This part joins a drone's rotor motor to its arm, a round tube. Sizes along the tube run from the rotor axis, outward positive.
- Motor: its flat face lies 50 mm from the tube's axis. Four M6 screws sit on a 60 mm circle, at 45° to the tube. The shaft's end stands 1 mm out of the face. Three leads pass in a 16 × 7 mm oval bush centred at −32.5.
- Two bulkheads on the tube, at −87 and 33, 8 mm thick and 64 mm wide with corners rounded to 3 mm, end 47.5 mm from its axis. Each side has an M5 thread 33 mm from that axis.
- Motor controllers fill the space within 22 mm of the tube's axis from 32 mm off the midplane, and within 27 mm from 35.5 mm off it.
- Air must pass inboard of the motor.
- Loads: 320 N away from the tube on motors above it and towards it on those below, 26 N m about the rotor axis, and a tilting moment of 15 N m from the spinning rotor when the drone turns at 1 rad/s.
- Outdoors; 400 a year.

A flat face for the motor and two sides for the bulkheads' threads make a channel, so one laser-cut sheet with two bends does the job. I use 5052-H32, 2.5 mm thick, which bends to an inside radius of one thickness.

The channel is 64.3 mm wide inside, and may come out at 64.1 to 64.5 mm. A width of 64 mm would leave no clearance on the bulkheads: bent slightly tight, the channel wouldn't go on. With 0.3 mm to spare it slips over the bulkheads, the M5 screws draw its flanges in, and its web rests on their ends. The flanges are 26 mm high. They stop 24 mm from the tube's axis, 2 mm short of the controllers' feet, and their outer faces pass 0.85 mm inside the controllers' bodies, or 0.75 mm at the widest.

A 32 mm hole clears the shaft's end, a second at −62 lets air through, and an oval slot takes the leads. Thrust bends the channel with 320 N × 87 × 33 / 120 mm = 7.7 N m, and the rotor's tilting moment adds 15 N m × 87 / 120 = 10.9 N m. Beside the middle hole the two make about 23 MPa, so the holes cost nothing that matters.

The part in FreeCAD (millimetres):

```python
"""Motor saddle."""

import FreeCAD as App
import Part
from FreeCAD import Vector

X, Y, Z = Vector(1, 0, 0), Vector(0, 1, 0), Vector(0, 0, 1)
SIDES = (-1, 1)
CLEAR = {3: 3.4, 4: 4.5, 5: 5.5, 6: 6.6, 8: 8.2, 10: 10.5}
BULKHEAD_X = (-87, 33)
BULKHEAD_W = 64
SADDLE_PLAY = 0.3  # lets the channel slip over the bulkheads; 0.1 to 0.5 will do
SADDLE_T, SADDLE_Z, SADDLE_EDGE, SADDLE_SCREW_Z, SADDLE_ENDS = 2.5, 50, 24, 33, (-95, 41)
MOTOR_PCD, PHASE_X, PHASE_SLOT = 60, (-28, -32.5, -37), 7
MOTOR_SCREWS = [(x * MOTOR_PCD / 8**0.5, y * MOTOR_PCD / 8**0.5) for x in SIDES for y in SIDES]


def holes(spots, d):
    return [Part.makeCylinder(d / 2, SADDLE_T, Vector(x, y, 0)) for x, y in spots]


def fold(leaf, edge, thickness):
    """Bends a flange up from the sheet's edge, with an inside radius of one thickness."""
    start, end = SADDLE_ENDS
    root = Part.Face(Part.makePolygon([
        Vector(start, edge, 0),
        Vector(start, edge, thickness),
        Vector(end, edge, thickness),
        Vector(end, edge, 0),
        Vector(start, edge, 0),
    ]))
    centre = Vector(0, edge, 2 * thickness)
    bend = root.revolve(centre, X, 90)
    return bend.fuse(leaf.rotated(centre, X, 90))


def phase_slot(width=PHASE_SLOT):
    right, left, r = PHASE_X[0], PHASE_X[2], width / 2
    wire = Part.Wire([
        Part.LineSegment(Vector(left, -r, 0), Vector(right, -r, 0)).toShape(),
        Part.Arc(Vector(right, -r, 0), Vector(right + r, 0, 0), Vector(right, r, 0)).toShape(),
        Part.LineSegment(Vector(right, r, 0), Vector(left, r, 0)).toShape(),
        Part.Arc(Vector(left, r, 0), Vector(left - r, 0, 0), Vector(left, -r, 0)).toShape(),
    ])
    return Part.Face(wire).extrude(Z * SADDLE_T)


def saddle_sheet():
    """The motor's face lies on z = 0, and the flanges rise toward the tube."""
    length, half = SADDLE_ENDS[1] - SADDLE_ENDS[0], (BULKHEAD_W + SADDLE_PLAY) / 2 - SADDLE_T
    web = Part.makeBox(length, 2 * half, SADDLE_T, Vector(SADDLE_ENDS[0], -half, 0))
    cutters = holes(MOTOR_SCREWS, CLEAR[6])
    cutters += holes([(0, 0), (-62, 0)], 32)  # for the shaft's end, and for air
    cutters.append(phase_slot())
    web = web.cut(cutters)

    height = SADDLE_Z - SADDLE_EDGE - 2 * SADDLE_T
    leaf = Part.makeBox(length, height, SADDLE_T, Vector(SADDLE_ENDS[0], half, 0))
    corners = [e for e in leaf.Edges
               if abs(e.CenterOfMass.z - SADDLE_T / 2) < 0.01 and e.CenterOfMass.y > half + height - 0.01
               and e.Length < SADDLE_T + 0.01]
    leaf = leaf.makeFillet(4, corners)
    leaf = leaf.cut(holes([(x, half + SADDLE_Z - SADDLE_SCREW_Z - 2 * SADDLE_T) for x in BULKHEAD_X], CLEAR[5]))
    return web, leaf, half


web, leaf, half = saddle_sheet()
flange = fold(leaf, half, SADDLE_T)

result = web.multiFuse([flange, flange.mirror(Vector(0, 0, 0), Y)]).removeSplitter()
Part.show(result)
```
